The pull handle of a portable machine is guided by a bracket on the outside of a flat ABS wall, 3 mm thick, and this piece lies against the inside to keep the pull from tearing or dishing it. Two threaded inserts come through from inside, 35 mm to the left and right of the centre; each is knurled to 7 mm, measures 5.2 mm under its flange, and has a 10 mm flange. With the handle drawn out the bracket pulls outward with 290 N in all; there is room for 80 mm to each side of the centre, 25 mm above and 60 mm below, and 3,000 are needed a year.

Without a plate, each insert's flange would press 145 N on a ring of 40 mm², or 3.6 MPa, and bend the plastic round one small spot. A plate of 140 x 44 mm spreads the 290 N to an average of 0.05 MPa and reaches 35 mm past each insert.

The inserts settle the thickness: 5.2 mm less the 3 mm wall leaves room for 2 mm of steel under the flanges. DC01 in that gauge is laser-cut flat, with no bends and no tool.

The two holes are 7.4 mm, so the knurls pass with 0.2 mm all round, while the 10 mm flanges still bear on steel. Corners of 10 mm leave no sharp point against the ABS. Powder coating keeps rust off.

The model, in build123d:

```python
"""Backing plate."""

from collections import namedtuple
from build123d import *

INSERTS, KNURL = {5: (6.4, 10, 2.5), 3: (4, 7, 1.5)}, 0.6  # thread: hole, flange, its thickness; the knurl is so much larger than the hole
BRACKET_SCREW_X = 35
BACKING = (140, 44, 2)  # width, height, thickness; spreads the bracket's pull over the ABS wall
BRACKET_HOLES = [(s * BRACKET_SCREW_X, 0) for s in (-1, 1)]
Sheet = namedtuple("Sheet", "thickness face flanges", defaults=[()])


def folded(sheet):
    t = sheet.thickness
    with BuildPart() as part:
        extrude(sheet.face, amount=t, dir=(0, 0, 1))
        for flange in sheet.flanges:
            root, hinge = Pos(*flange.at) * Rot(0, 0, flange.heading - 90), 2 * t if flange.angle > 0 else -t
            with BuildPart(mode=Mode.PRIVATE) as bend:
                with BuildSketch(Plane.XZ):
                    Rectangle(flange.width, t, align=(Align.CENTER, Align.MIN))
                revolve(axis=Axis((0, 0, hinge), (flange.angle, 0, 0)), revolution_arc=abs(flange.angle))
            leg = folded(Sheet(t, flange.face, flange.flanges))
            add([root * bend.part, root * Pos(0, 0, hinge) * Rot(flange.angle, 0, 0) * Pos(0, 0, -hinge) * leg])
    return part.part


def pierced(face, holes):
    """The face with round holes: (places, diameter)."""
    with BuildSketch() as plate:
        add(face)
        for places, d in holes:
            with Locations(*places):
                Circle(d / 2, mode=Mode.SUBTRACT)
    return plate.sketch


def backing_sheet():
    with BuildSketch() as face:
        RectangleRounded(*BACKING[:2], 10)
    return Sheet(BACKING[2], pierced(face.sketch, [(BRACKET_HOLES, INSERTS[5][0] + KNURL + 0.4)]))


sheet = backing_sheet()

t = sheet.thickness
with BuildPart() as part:
    extrude(sheet.face, amount=t, dir=(0, 0, 1))
    for flange in sheet.flanges:
        root, hinge = Pos(*flange.at) * Rot(0, 0, flange.heading - 90), 2 * t if flange.angle > 0 else -t
        with BuildPart(mode=Mode.PRIVATE) as bend:
            with BuildSketch(Plane.XZ):
                Rectangle(flange.width, t, align=(Align.CENTER, Align.MIN))
            revolve(axis=Axis((0, 0, hinge), (flange.angle, 0, 0)), revolution_arc=abs(flange.angle))
        leg = folded(Sheet(t, flange.face, flange.flanges))
        add([root * bend.part, root * Pos(0, 0, hinge) * Rot(flange.angle, 0, 0) * Pos(0, 0, -hinge) * leg])

result = part.part
```
